After a servo motor's stator is wound, each slot is still open toward the rotor and holds two coil sides of different phases. One piece per slot has to shut the opening and keep the phases apart. Nine per motor makes 180,000 a year.

Slot geometry, from the shaft axis: the neighbouring teeth stand 40 degrees apart and are 6 mm wide. The slot is already lined. Measured along a tooth, the liner's flaps end at 19.3 mm and the copper begins at 19.85. On the slot's middle line the lined back is at 26.3 mm. Each coil side stays 0.47 mm off that middle line.

Stack and end insulators are 55 mm long together; at each end there are 6 mm free beyond them, but only 4.7 mm at the rear of one slot, where the temperature sensor, fitted later, crosses the middle line. The piece goes in lengthwise from one end and is fixed by resin. Link voltage is 720 V. Where the coils leave the slot they begin to curve apart, and the phases should still be parted there. The copper runs above 110 °C.

One T-shaped profile does both jobs, so it is extruded in PPSU and cut. PPSU keeps its stiffness well above 110 °C, which a thin blade needs.

The two wings are 0.5 mm thick and follow the angle of the tooth tips. They lie on the liner's flaps, from 19.3 to 19.8 mm, and bridge the mouth; 0.05 mm is left under the copper.

The blade is 0.6 mm thick. With the coils 0.47 mm off the middle line, it has 0.17 mm of play on each side, enough to slide in past the wire. It stops 0.2 mm short of the slot's lined back.

The wedge is 61 mm long, so it stands 3 mm past the end insulators at each end. There the blade still parts the coils as they begin to curve away from each other.

The part in CadQuery (millimetres):

```python
"""Slot wedge."""

from math import cos, radians, sin
import cadquery as cq

SHEET = 0.5
SHEETS = 100
STACK = SHEET * SHEETS
SLOTS = 9
SLOT_PITCH = 360 / SLOTS
TOOTH_W = 6
TOOTH_TIP = 18.8
TOOTH_ROOT = 25.2
SLOT_R = 0.8
INSULATOR_T = 2.5
LINER_T = 0.5
WEDGE_T, WEDGE_BLADE, WEDGE_OVER = 0.5, 0.6, INSULATOR_T + 3


def turned_by(point, angle):
    x, y = point
    return x * cos(radians(angle)) - y * sin(radians(angle)), x * sin(radians(angle)) + y * cos(radians(angle))


def on_tooth(out, side):
    """A point of the slot that lies along x, measured along and off the tooth above it."""
    return turned_by((out, -side), SLOT_PITCH / 2)


def wedge_corners():
    """Two wings lie on the liner's flaps and shut the slot's mouth; the blade parts its two phases."""
    half, under, tip = radians(SLOT_PITCH / 2), TOOTH_TIP + LINER_T, TOOTH_W / 2 + SLOT_R
    root, end = (under + WEDGE_T - WEDGE_BLADE / 2 * sin(half)) / cos(half), (TOOTH_ROOT - LINER_T) / cos(half) - 0.2
    upper = [(end, WEDGE_BLADE / 2, 0.2), (root, WEDGE_BLADE / 2, 0.1), (*on_tooth(under + WEDGE_T, tip), 0.2), (*on_tooth(under, tip), 0.2)]
    return [*upper, (under / cos(half), 0, 0.5), *[(x, -y, r) for x, y, r in upper[::-1]]]


corners = wedge_corners()
length = STACK + 2 * WEDGE_OVER

wedge = cq.Workplane("XY").polyline([(x, y) for x, y, _ in corners]).close().extrude(length)
for x, y, radius in corners:
    wedge = wedge.edges(cq.selectors.NearestToPointSelector((x, y, length / 2))).fillet(radius)

result = wedge
```
